This piece ties the right shoe to the exoskeleton's ground foot, a 30 mm wide tube beside the heel.

Datum: the floor under the tube's centre line, below the ankle; x rearward, y toward the other leg, z up.
- The tube's underside is at z = 6, from x = -87 to 30. M4 screws enter it at x = -30 and 18, y = ±9. A 3 mm rubber tread goes underneath.
- 4 mm rivets hold a strap anchor at x = -16, 0 and 16, y = 21.6, and a sole at x = -16 and 14, y = 87, the shoe's centre.
- A heel cup's far side is at y = 142, with rivets at (x, z) = (4, 30) and (14, 42).
- Beside it a 25 mm strap must be looped on at x = -12.6, z = 39.7. It comes down rearward, 44 degrees from vertical, and pulls with 730 N.

Sometimes only the heel finds the ground, with 407 N. Ten a year.

Everything under the shoe has to fit in 3 mm, between tread and tube, so I cut one 3 mm plate of 7075-T6 by laser and bend it up once beyond the heel.

Worst is the row of anchor rivets, when only the heel stands: 407 N x 65.4 mm = 27 N m. The plate is 80 mm wide there, less three holes of 4.1, which gives about 260 MPa, roughly half of what the alloy yields at. Toward the shoe it narrows to 60 mm.

The bend has an inside radius of 15 mm, five times the thickness, since this hard alloy cracks in tight bends. Even that is tight for T6, so a trial bend comes first. The upright's outer face is at y = 145 and its top at z = 62.

The strap's slot is 28 x 3.5 mm, set square to the pull, with an 8 mm bar left above it. The bar sees about 730 x 28 / 8 = 2.6 N m, or 80 MPa. Tumbling rounds the slot's edges to spare the strap.

CAD program (FreeCAD, mm):

```python
"""Stirrup right. Here y runs away from the other leg, so every y of the brief changes its sign; x, z and the origin are the brief's."""

import FreeCAD as App
import Part
from FreeCAD import Vector
from math import cos, radians, sin, tan

TUBE = 30
HALF = TUBE / 2
CLEAR = {3: 3.4, 4: 4.5, 5: 5.5, 6: 6.6, 8: 9}
PLATE = 3
FOOT_FRONT = -87
TREAD_T = 3
STIRRUP_T = 3
FOOT_Z = TREAD_T + STIRRUP_T
SADDLE_SCREWS = [(x, y) for x in (-30, 18) for y in (-9, 9)]
SHOE_Y, STIRRUP_HALF, STIRRUP_ROOT, STIRRUP_BEND, EAR_TOP = -87, 30, -50, 15, 62
HEEL_RADIUS = 52
BINDING_HALF = HEEL_RADIUS + 2 * PLATE
ANCHOR_RIVETS = ((-16, -21.6), (0, -21.6), (16, -21.6))
CUP_RIVETS = ((4, 30), (14, 42))
STRAP_SLOT = (28, 3.5)
STRAP_BAR = 8
EAR_CORNER = 12
SOLE_RIVETS = ((-16, 0), (14, 0))
INSTEP = ((-96, 126), 44, 120, BINDING_HALF)
RIVET_HOLE = 4.1


def polar(radius, angle):
    """(x, z) at an angle from straight down toward the rear."""
    return radius * sin(radians(angle)), -radius * cos(radians(angle))


def beside(angle, radius, by):
    """(x, z) of a point that lies 'by' to the side of the ray at that angle."""
    (x, z), (dx, dz) = polar(radius, angle), polar(by, angle + 90)
    return x + dx, z + dz


def rounded(corners, radius):
    """A polygon with its corners rounded; a third number is that corner's own radius."""
    points = [Vector(c[0], c[1], 0) for c in corners]
    starts, ends, arcs = [], [], []
    for i, (x, y, *own) in enumerate(corners):
        r = own[0] if own else radius
        p = points[i]
        if not r:
            starts.append(p)
            ends.append(p)
            arcs.append(None)
            continue
        a = (points[i - 1] - p).normalize()
        b = (points[(i + 1) % len(points)] - p).normalize()
        half = a.getAngle(b) / 2
        start, end = p + a * (r / tan(half)), p + b * (r / tan(half))
        middle = p + (a + b).normalize() * (r / sin(half) - r)
        starts.append(start)
        ends.append(end)
        arcs.append(Part.Arc(start, middle, end).toShape())
    edges = []
    for i, arc in enumerate(arcs):
        if arc:
            edges.append(arc)
        edges.append(Part.LineSegment(ends[i], starts[(i + 1) % len(starts)]).toShape())
    return Part.Face(Part.Wire(edges))


def strap_end(binding, beyond=0, aside=0):
    """(x, z) of a foot strap's slots or rivets, or of a point beyond them along the strap and beside it."""
    (x, z), slope, depth, _ = binding
    dx, dz = beside(slope, depth + beyond, aside)
    return x + dx, z + dz


def across_instep(beyond, x=None, z=None):
    """Where the line across the instep strap, so far beyond its slots, reaches that x or z."""
    (x0, z0), rise = strap_end(INSTEP, beyond), tan(radians(INSTEP[1]))
    return (x, z0 + (x - x0) * rise) if z is None else (x0 + (z - z0) / rise, z)


EAR_Y, ANCHOR_Y = SHOE_Y - BINDING_HALF, SHOE_Y + BINDING_HALF  # the outer faces of the stirrup's ear and of the strap anchor
STIRRUP_RIVETS = [*ANCHOR_RIVETS, *[(x, SHOE_Y + y) for x, y in SOLE_RIVETS]]
EAR_CORNERS = [(*across_instep(-STRAP_BAR, x=-STIRRUP_HALF), 5), (*across_instep(-STRAP_BAR, z=EAR_TOP), 5), (STIRRUP_HALF, EAR_TOP, EAR_CORNER)]  # x, z, radius
EAR_SLOT = [(*strap_end(INSTEP, beyond * STRAP_SLOT[1], aside * STRAP_SLOT[0] / 2), 1.4) for beyond, aside in ((0, -1), (1, -1), (1, 1), (0, 1))]


def strap_ear(y, root):
    """An upright of the binding, from that height up and from y outboard, with the instep strap's slot and the heel cup's rivet holes."""
    depth = Vector(0, 0, -PLATE)
    ear = rounded([(-STIRRUP_HALF, root), *EAR_CORNERS, (STIRRUP_HALF, root)], 0).extrude(depth)
    cuts = [rounded(EAR_SLOT, 0).extrude(depth)]
    cuts += [Part.makeCylinder(RIVET_HOLE / 2, PLATE, Vector(x, z, -PLATE)) for x, z in CUP_RIVETS]
    ear = ear.cut(cuts)
    upright = App.Placement(Vector(0, y, 0), App.Rotation(Vector(1, 0, 0), 90))
    return ear.transformed(upright.toMatrix())


def stirrup_outline(inboard, corner=0):
    """It is widest at the ground tube, where it bends most when only the tube or only the heel finds the ground."""
    edge = [(STIRRUP_ROOT, -HALF, 8), (STIRRUP_ROOT, ANCHOR_Y, 20), (-STIRRUP_HALF, SHOE_Y, 20), (-STIRRUP_HALF, inboard, corner)]
    return rounded([(FOOT_FRONT, HALF), (FOOT_FRONT, -HALF), *edge, (STIRRUP_HALF, inboard, corner), (STIRRUP_HALF, HALF)], 3)


def make_stirrup_right():
    """Lies under the ground tube and the heel, and turns up inboard of the shoe."""
    bend_y = EAR_Y + STIRRUP_T + STIRRUP_BEND
    plate = stirrup_outline(bend_y).extrude(Vector(0, 0, STIRRUP_T))
    plate.translate(Vector(0, 0, TREAD_T))
    holes = [Part.makeCylinder(CLEAR[4] / 2, STIRRUP_T, Vector(x, y, TREAD_T)) for x, y in SADDLE_SCREWS]
    holes += [Part.makeCylinder(RIVET_HOLE / 2, STIRRUP_T, Vector(x, y, TREAD_T)) for x, y in STIRRUP_RIVETS]
    plate = plate.cut(holes)

    section = Part.Face(Part.makePolygon([
        Vector(-STIRRUP_HALF, bend_y, TREAD_T),
        Vector(STIRRUP_HALF, bend_y, TREAD_T),
        Vector(STIRRUP_HALF, bend_y, FOOT_Z),
        Vector(-STIRRUP_HALF, bend_y, FOOT_Z),
        Vector(-STIRRUP_HALF, bend_y, TREAD_T),
    ]))
    bend = section.revolve(Vector(0, bend_y, FOOT_Z + STIRRUP_BEND), Vector(-1, 0, 0), 90)

    ear = strap_ear(EAR_Y, FOOT_Z + STIRRUP_BEND)
    return plate.multiFuse([bend, ear]).removeSplitter()


result = make_stirrup_right()
Part.show(result)
```
